- Ties two neighbouring legs of a machine table. Three lie directly under the table top, four lie low down.
- Legs: mild steel angles, 45 mm wide and 3 mm thick, standing at the corners of a 630 mm square. Their outer corners have a radius of 27 mm, so each flange is flat from 27 to 45 mm from the corner.
- The rail lies against the inner faces of those flats. At each corner another rail arrives at right angles and needs its own place.
- Upper rails also support the edge of a 6 mm steel top.
- Load: a 56 kg machine on the top. Take half of it, 275 N, at the middle of one rail.
- Needed: 840 a year, all alike.

Seven equal members a table call for stock that only has to be sawn. I take rectangular steel tube, 40 x 20 mm with a 2 mm wall, which welds to the legs and the top.

The length is 630 - 2 x 27 = 576 mm. Each end then covers the leg's 18 mm flat and stops where the corner radius begins, so two rails meet at a corner without a mitre or a notch.

The 40 mm side stands upright. With 275 N in the middle the moment is 275 x 576/4 = 39,600 N mm, and the section modulus, with the tube's rounded corners, is about 2,090 mm³. That gives 19 MPa, and a sag of about 0.12 mm even if the ends turn freely. A closed tube also resists twisting when the table is pushed sideways.

The part in CadQuery (millimetres):

```python
"""Rail, drawn standing on one end: its length runs along z, and the side that stands upright in the table along y."""

import cadquery as cq

TABLE_W = 630
LEG_T = 3
LEG_R = 24
TABLE_CORNER = LEG_R + LEG_T
RAIL_H, RAIL_W, TUBE_WALL, TUBE_R, RAIL_L = 40, 20, 2, 3, TABLE_W - 2 * TABLE_CORNER
w = RAIL_W
h = RAIL_H
length = RAIL_L

bore = (
    cq.Workplane("XY")
    .rect(w - 2 * TUBE_WALL, h - 2 * TUBE_WALL)
    .extrude(length)
    .edges("|Z")
    .fillet(TUBE_R - TUBE_WALL)
)
tube = cq.Workplane("XY").rect(w, h).extrude(length).edges("|Z").fillet(TUBE_R).cut(bore)

result = tube
```
